An inspection ROV of 7.5 kg needs a guard on each flank, which is also what it stands on. Heights are from the ground, lengths from the middle of the vehicle. The guard's inner face lies 130 mm from the centreline, and the whole vehicle may be 330 wide and 500 long.

It is held by M5 screws: at 67 mm fore and aft, 190 up, into cross rods; and at 83.5 and 100.5 mm fore and aft, 63 up, through steel straps. What it guards reaches 225 mm fore and aft at 120 up. That includes two battery tubes near the ground, whose round ends, of 24.5 mm radius, reach 220.5 mm fore and aft at 27 up. A thruster duct leans 4 mm past the inner face, within 20 mm of the middle and between 155 and 178 up.

Thrusters inside need free water from the side. It meets concrete at about 1 m/s, in salt water and sun. Weight under water is precious, and nothing may snag. 200 a year.

Polypropylene suits this best: it is tough, takes no harm from salt and is lighter than water, so the guard lifts a little instead of costing buoyancy. The sheet must be a UV-stabilised grade, since plain polypropylene turns brittle in the sun. It is routed from 15 mm sheet, which needs no tool and gives the screws enough depth to sink their heads flush.

The outline is 205 high and 490 long, so the guard meets a flat wall 20 mm ahead of what it guards; at 120 up its ends have curved back to 238 mm, still 13 mm ahead. A length of 450 would be only level with what it guards and give no cover head-on; at 120 up its ends would even be 3 mm short. Its bottom corners have 50 mm radii, which ride over ledges and cover the ends of the battery tubes by 2 mm. Radii of 75 mm would leave the tubes 4 mm bare, or 16 mm on the shorter outline, so a ledge would strike those first. The upper corners are rounded too, so that tether and weed slide off. Over that smaller outline each guard gains some 11 g of lift in fresh water, which the designer of the vehicle's ballast is asked to take up.

One large window opens most of the flank to the thrusters. Its top edge at 180 mm passes just over the leaning duct. Rails remain round it, about 25 mm wide above and 44 mm at the ends. The window dips towards both ends, but its middle stops at 80 mm up, which leaves a 28 mm band for the four strap screws. A slot below that band takes out more material and leaves a 25 mm foot rail.

CAD program (build123d, mm):

```python
"""Side plate. x runs along the vehicle from its middle, y up from the ground, and z outward from the guard's inner face.

The screws' names keep the vehicle's own axes: their Y is x here, and their Z is y.
"""

from build123d import *

SIDES = (-1, 1)  # toward either end
CLEAR = {2: 2.2, 2.5: 2.7, 3: 3.4, 5: 5.5}  # clearance holes
LENGTH = 490  # each end stands 20 beyond what it guards
PLATE_T = 15
PLATE_H = 205
PLATE_EDGE = [(LENGTH / 2, 0, 50), (LENGTH / 2, 130, 150), (180, PLATE_H, 60)]  # x, y, corner radius; the bottom ones cover the battery tubes' ends
PLATE_WINDOW = [(112, 80, 30), (172, 34, 25), (201, 66, 40), (201, 125, 120), (163, 180, 45)]
PLATE_SLOT = [(140, 25, 8), (100, 52, 25)]
ROD_Y = 67
ROD_Z = 190
STRAP_Y = 92
BOLT_Z = 63
BOLT_SPAN = 17


def outline(corners, plane=Plane.XY):
    """A closed sketch through corners (u, v) or (u, v, radius)."""
    with BuildSketch(plane, mode=Mode.PRIVATE) as sketch:
        with BuildLine():
            Polyline([c[:2] for c in corners], close=True)
        make_face()
        for u, v, radius in (c for c in corners if len(c) == 3):
            fillet(sketch.vertices().sort_by_distance((u, v, 0))[0], radius)
    return sketch.sketch


def both_ways(half):
    """Corners of one half, followed by their mirror images."""
    return half + [(-c[0], *c[1:]) for c in reversed(half)]


def section(*corners):
    """Half section of a round piece through corners (diameter, z) or (diameter, z, radius)."""
    return outline([(c[0] / 2, *c[1:]) for c in corners], Plane.XZ)


def countersunk(d, head, depth):
    """Cutter for a clearance hole whose 90 degree seat takes a head that ends at z = 0."""
    with BuildPart(mode=Mode.PRIVATE) as cutter:
        revolve(section((0, 1), (head + 2, 1), (CLEAR[d], (CLEAR[d] - head) / 2), (CLEAR[d], -depth), (0, -depth)), Axis.Z)
    return cutter.part


FRAME_SCREWS = [(s * ROD_Y, ROD_Z) for s in SIDES] + [(s * STRAP_Y + t * BOLT_SPAN / 2, BOLT_Z) for s in SIDES for t in SIDES]

with BuildPart() as plate:
    extrude(outline(both_ways(PLATE_EDGE)), PLATE_T, dir=(0, 0, 1))
    for opening in (PLATE_WINDOW, PLATE_SLOT):
        extrude(outline(both_ways(opening)), PLATE_T, dir=(0, 0, 1), mode=Mode.SUBTRACT)
    with Locations([(y, z, PLATE_T) for y, z in FRAME_SCREWS]):  # sunk heads
        add(countersunk(5, 11.2, PLATE_T), mode=Mode.SUBTRACT)

result = plate.part
```
